One of the screws that hold a delivery robot's nose lies deep in a well in the bumper. A cover has to hide it, yet come off by hand, without tools, when the nose is serviced.

Datum: centre of the screw head, 135 mm left of the robot's centreline; directions as the robot faces forward.

- Screw: M5 button head, steel, 9.5 mm across, facing forward.
- Well: 13 mm across at the bottom; the bumper's skin lies about 32.5 mm ahead of the head.
- Recess in the skin: 104 x 50 mm at its front, drawing in by 1° a side towards the rear, corner radius 5 mm, 3 mm deep, its centre 24 mm farther left and 11 mm higher than the screw.
- Skin in plan: a 900 mm bow that passes into a corner of about 125 mm radius, some 155 mm from the centreline. From the recess's lower edge to its upper one the skin leans forward by about 4.5 mm.
- The cover lies flush. It must stay on over bumps.
- Rain, sun, knocks. 100 a year.

The screw is steel, so it can hold its own cover. A 12 mm plug reaches down the well from the back of the flap, and a magnet 8 x 3 mm in its end clings to the screw's head. No clip can wear out or break.

The magnet's pocket is 8.2 mm wide and 2 mm deep, so the magnet stands 1 mm proud and touches the head before the plastic does.

The flap itself is a 100.6 x 46.6 mm piece of the bumper's own curve, bow and corner included. It is 2.7 mm thick in a 3 mm recess; the magnet's seat on the head brings it flush, with 0.3 mm free behind it. A gap runs round it, from about 1.6 mm at the edge nearer the centreline to 1 mm at the far end, where the recess has drawn in, and the recess keeps it from turning on the plug. A notch 22 mm high in the edge nearer the centreline lets a fingernail in, but alone would give it no hold: a nail is about 0.5 mm thick, and only 0.3 mm lies free behind the flap. So the flap's back is cut away beside the notch, 1.5 mm deep, 3 mm wide and 20 mm high; that leaves a lip 1.2 mm thick with 1.8 mm of room behind it. The cut is a square step, since a bevel of that size would slope at 27° and tend to push the nail out.

A curved plate with a long plug is awkward to mould and simple to sinter, so at this number it is PA12, left black.

CAD program (CadQuery, mm):

```python
"""Left flap. Hides a nose screw; a magnet in its plug clings to the screw's head.
The origin is the robot's, on the floor under the rear axle: -y is forward, +x left and z up.
The front of the screw's head lies at (135, -525.75, 230)."""

import math
import cadquery as cq

WALL = 3
FAR = 700
END_R, SIDE_R, WAIST_Y = 900, 3500, -148
LOWER = ((108, 226, -530, 210, 104, 80), (120, 248, -544, 220, 118, 88), (138, 261, -553, 226, 123, 90), (165, 268, -559, 229, 125, 91),
         (200, 270, -564, 230, 126, 91), (235, 270, -569, 230, 125, 91), (270, 270, -571, 230, 124, 91), (305, 269, -569, 229, 124, 90),
         (340, 267, -565, 228, 123, 90), (375, 265, -562, 227, 123, 90), (410, 263, -560, 226, 122, 90), (445, 261, -557, 225, 122, 89),
         (480, 258, -553, 224, 122, 89))
FLAP, FLAP_X, FLAP_Z = (104, 50), 159, 241
FLAP_SCREW_X, FLAP_SCREW_Z, FLAP_WELL_D, FLAP_MAGNET_Y = 135, 230, 13, -525.75


def tangents(a, ra, b, rb, r, side):
    """Where a corner of radius r touches the arcs about a and b from inside."""
    span, way = (b - a).Length, (b - a).normalized()
    run = ((ra - r) ** 2 - (rb - r) ** 2 + span ** 2) / (2 * span)
    centre = a + way * run + cq.Vector(-way.y, way.x) * (side * math.sqrt((ra - r) ** 2 - run ** 2))
    return a + (centre - a) * (ra / (ra - r)), b + (centre - b) * (rb / (rb - r))


def arcs(points, radii):
    """A closed counterclockwise outline of arcs that bulge outward."""
    line = cq.Workplane("XY").moveTo(points[0].x, points[0].y)
    for a, b, r in zip(points, points[1:], radii):
        chord = b - a
        sagitta = r - math.sqrt(r ** 2 - (chord.Length / 2) ** 2)
        middle = (a + b) * 0.5 + cq.Vector(chord.y, -chord.x).normalized() * sagitta
        line = line.threePointArc((middle.x, middle.y), (b.x, b.y))
    return line.close().val()


def plan(w, nose, tail, front_r, rear_r, inset=0):
    """A level outline of the body: bowed nose, flanks and tail, and four round corners."""
    flank = cq.Vector(w - SIDE_R, WAIST_Y)
    a, b = tangents(cq.Vector(0, nose + END_R), END_R - inset, flank, SIDE_R - inset, front_r - inset, 1)
    d, c = tangents(cq.Vector(0, tail - END_R), END_R - inset, flank, SIDE_R - inset, rear_r - inset, -1)
    points = [a, b, c, d, *(cq.Vector(-p.x, p.y) for p in (d, c, b, a)), a]
    return arcs(points, [r - inset for r in (front_r, SIDE_R, rear_r, END_R, rear_r, SIDE_R, front_r, END_R)])


def leaning(rows, column):
    """Each row with the angle at which that column grows along the rows."""
    pairs = [(rows[max(k - 1, 0)], rows[min(k + 1, len(rows) - 1)]) for k in range(len(rows))]
    return [(row, math.atan2(b[column] - a[column], b[0] - a[0])) for row, (a, b) in zip(rows, pairs)]


def body(rows, inset=0):
    """The solid through level outlines, or the one that lies inset under its surface."""
    outlines = [plan(*row[1:], inset * math.cos(lean)).moved(cq.Location((0, 0, row[0] + inset * math.sin(lean))))
                for row, lean in leaning(rows, 1)]
    return cq.Workplane(obj=cq.Solid.makeLoft(outlines))


def rounded_bar(x, z, width, height, r):
    """A bar with rounded edges that runs forward from y = 0."""
    return cq.Workplane("XZ", origin=(x, 0, z)).rect(width, height).extrude(FAR).edges("|Y").fillet(r)


outline = (
    rounded_bar(FLAP_X, FLAP_Z, FLAP[0] - 3.4, FLAP[1] - 3.4, 4)
    .cut(rounded_bar(FLAP_X - FLAP[0] / 2, FLAP_Z - 2, 9, 22, 2))
)
flap = body(LOWER).intersect(outline).cut(body(LOWER, WALL - 0.3))

# a step behind the notch leaves a lip for the fingernail
step = rounded_bar(FLAP_X - FLAP[0] / 2 + 3, FLAP_Z - 2, 9, 20, 2).intersect(body(LOWER, 1.2))
flap = flap.cut(step)

plug = (
    cq.Workplane("XZ", origin=(FLAP_SCREW_X, FLAP_MAGNET_Y - 1, FLAP_SCREW_Z))
    .circle(FLAP_WELL_D / 2 - 0.5)
    .extrude(45)
    .intersect(body(LOWER, 1))
)
magnet = cq.Workplane("XZ", origin=(FLAP_SCREW_X, FLAP_MAGNET_Y, FLAP_SCREW_Z)).circle(4.1).extrude(3)
flap = flap.union(plug).cut(magnet)

result = flap
```
